- Carries six steel toes that hook into rock; 45 a year, dry indoor use.
- Datum: pivot axis, carriage at its lowest; x outward, depths below.
- Hangs between cheeks 16.8 apart. A 6.5 mm square block turns on the pivot. The carriage slides 12 up on it and swings 8° inward. A fixed 3 mm screw, 36 deep, must end the swing.
- Return spring, 9 in diameter, presses down at x = −15, 33 deep.
- Cord: 57 deep, pulls inward with up to 33 N through a spring 11 in diameter and 18 long. The spring's end stop has an 11 mm flange and is set from outside.
- Toes: 0.5 thick, from x = −6 to 12.5, tops 66 deep, each free to move. They hang on 2 × 16 pins at x = −2 and 9, 69 and 84.5 deep.
- Spines grip 94.5 deep, with 20 N.
- Room: a frame's edge at x = −19, 42 to 46 deep. Above it stands a wall, x = −22 to −19, with a middle opening 10 wide from 5 to 42 deep. The return spring's upper seat reaches out to x = −10.5, from 3 above the pivot to 5 deep.

Everything here lies in one side view, so the carriage is a PETG plate 16 mm thick, printed on its outer edge. Bending then runs along the layers. It is greatest at the cord: 20 N × 37 mm on two walls of 2.2 mm beside the spring's bore, 25 mm deep, gives about 1.6 MPa.

Two windows guide it. The upper one gives the block 0.2 mm on each side and 12 mm of travel. The lower one is 8 mm wide, and the fixed screw meets its sides at both ends of the 8° swing.

The cord's spring sits in a bore of 11.6 mm from outside. Two cross pins keep it in and preloaded.

Six slots of 0.9 mm, 2.2 mm apart, form the comb. A back wall of 2.5 mm ties its fins, so every toe keeps 0.4 mm of play. The toe pins slip through 2.1 mm holes, and are pressed only into the far cheek, at 1.98 mm. A print doesn't hold such sizes: all pin holes are reamed to 1.98 mm afterwards, and those of the toe pins then drilled to 2.1 mm, just through the last fin.

A ledge reaches inward under the return spring.

The part in CadQuery (millimetres):

```python
"""Carriage. Hangs between two cheeks at the foot of its travel, guided by slide block and stop screw, and carries a stack of toes in a comb.
The pivot axis, from which the brief measures, lies here at x = 52, z = -30; x points outward and z up."""

import math
import cadquery as cq

M3 = 3
EAR_T = 2.5
HORN_FOOT = 12.1
PLATE = 2
POST_L = 70
FRAME_TOP = -PLATE - POST_L
WINCH_PAD = 4
WINCH_Z = FRAME_TOP + WINCH_PAD + EAR_T
TOWER_OUT = 58
PIVOT = (52, -30)
STOP_PIN = (52, -66)
CLAW_SWING = 8
CLAW_TRAVEL = 12
CARRIAGE_W, CARRIAGE_IN, CARRIAGE_OUT, CARRIAGE_END = 16, 43, 68, -118.5
SLIDE_BLOCK = 6.5
SLIDE_PLAY = 0.2
RETURN_X, RETURN_TOP, RETURN_L, RETURN_D, RETURN_WIRE, LEDGE_T, SPRING_PLAY = 37, -35, 28, 9, 0.6, 4, 0.3
RETURN_FOOT, RETURN_PEG = RETURN_TOP - RETURN_L, RETURN_D / 2 - RETURN_WIRE - SPRING_PLAY
SERIES_SEAT = 45
SERIES_L = 18
SERIES_D = 11
CORD_FLANGE = 1.5
CORD_STOP_D = 6
TOE_PIN_D, PIN_SLIP, PIN_SEAT, COMB_BACK = 2, 2.1, 1.98, 2.5  # plain pins slip through the comb, and are pressed into its far cheek only; a wall ties the fins
SPOOL_H = 7
CORD_Z = WINCH_Z - HORN_FOOT - SPOOL_H / 2
SERIES_Z = CORD_Z - CLAW_TRAVEL / 2
KEEPERS = [(SERIES_SEAT + SERIES_L + CORD_FLANGE + TOE_PIN_D / 2, SERIES_Z + way * ((CORD_STOP_D + TOE_PIN_D) / 2 + SPRING_PLAY)) for way in (-1, 1)]  # two pins preload the series spring
TOES = 6
TOE_PITCH = 2.2
TOE_SLOT = 0.9
TOE_TOP = -96
SLIP_DEPTH = (CARRIAGE_W + (TOES - 1) * TOE_PITCH - TOE_SLOT) / 2 + 0.1  # just through the last fin
TOE_PINS, TOE_STOPS = ([(50, z), (61, z)] for z in (-99, -114.5))


def side_view(y):
    """Sketch plane with x outward and z up; it extrudes toward -y."""
    return cq.Workplane("XZ", origin=(0, y, 0))


(x, z), half, neck, waist = PIVOT, CARRIAGE_W / 2, TOWER_OUT - PIVOT[0], TOWER_OUT + 4
pin, sweep = M3 + 0.05, (z - STOP_PIN[1]) * math.sin(math.radians(CLAW_SWING))

carriage = (
    side_view(half)
    .polyline([
        (CARRIAGE_IN, CARRIAGE_END), (CARRIAGE_OUT - 4, CARRIAGE_END), (CARRIAGE_OUT, CARRIAGE_END + 4), (CARRIAGE_OUT, SERIES_Z + 8), (waist, SERIES_Z + 14), (waist, STOP_PIN[1] + 4),
        (x + neck, STOP_PIN[1] + 10), (x + neck, z + neck - 2), (x + neck - 2, z + neck), (CARRIAGE_IN + 2, z + neck), (CARRIAGE_IN, z + neck - 2),
    ])
    .close()
    .moveTo(x, z - CLAW_TRAVEL / 2)  # the slide block meets each end of this window
    .rect(SLIDE_BLOCK + 2 * SLIDE_PLAY, SLIDE_BLOCK + CLAW_TRAVEL)
    .moveTo(x + sweep / 2, STOP_PIN[1] - CLAW_TRAVEL / 2)  # the stop screw meets each side of this one
    .rect(sweep + pin, CLAW_TRAVEL + pin + 1)
    .pushPoints([*TOE_PINS, *TOE_STOPS, *KEEPERS])
    .circle(PIN_SEAT / 2)
    .extrude(CARRIAGE_W)
)
slip_holes = side_view(half).pushPoints([*TOE_PINS, *TOE_STOPS]).circle(PIN_SLIP / 2).extrude(SLIP_DEPTH)
carriage = carriage.cut(slip_holes)

ledge = cq.Workplane("XY", origin=(RETURN_X - RETURN_D / 2, 0, RETURN_FOOT - LEDGE_T)).box(
    CARRIAGE_IN - RETURN_X + RETURN_D / 2, RETURN_D, LEDGE_T, centered=(False, True, False)
)
peg = cq.Workplane(obj=cq.Solid.makeCone(RETURN_PEG, RETURN_PEG - 1, 2.5, pnt=cq.Vector(RETURN_X, 0, RETURN_FOOT)))
carriage = carriage.union(ledge).union(peg)

carriage = (
    carriage.copyWorkplane(cq.Workplane("YZ", origin=(CARRIAGE_OUT, 0, SERIES_Z)))
    .pushPoints([(0, 0)])
    .cboreHole(2, SERIES_D + 2 * SPRING_PLAY, CARRIAGE_OUT - SERIES_SEAT)
)

comb = (
    cq.Workplane("XY", origin=(CARRIAGE_OUT, 0, TOE_TOP + 0.2))
    .rarray(1, TOE_PITCH, 1, TOES)
    .rect(2 * (CARRIAGE_OUT - CARRIAGE_IN - COMB_BACK), TOE_SLOT)
    .extrude(CARRIAGE_END - TOE_TOP - 1)
)
result = carriage.cut(comb)
```
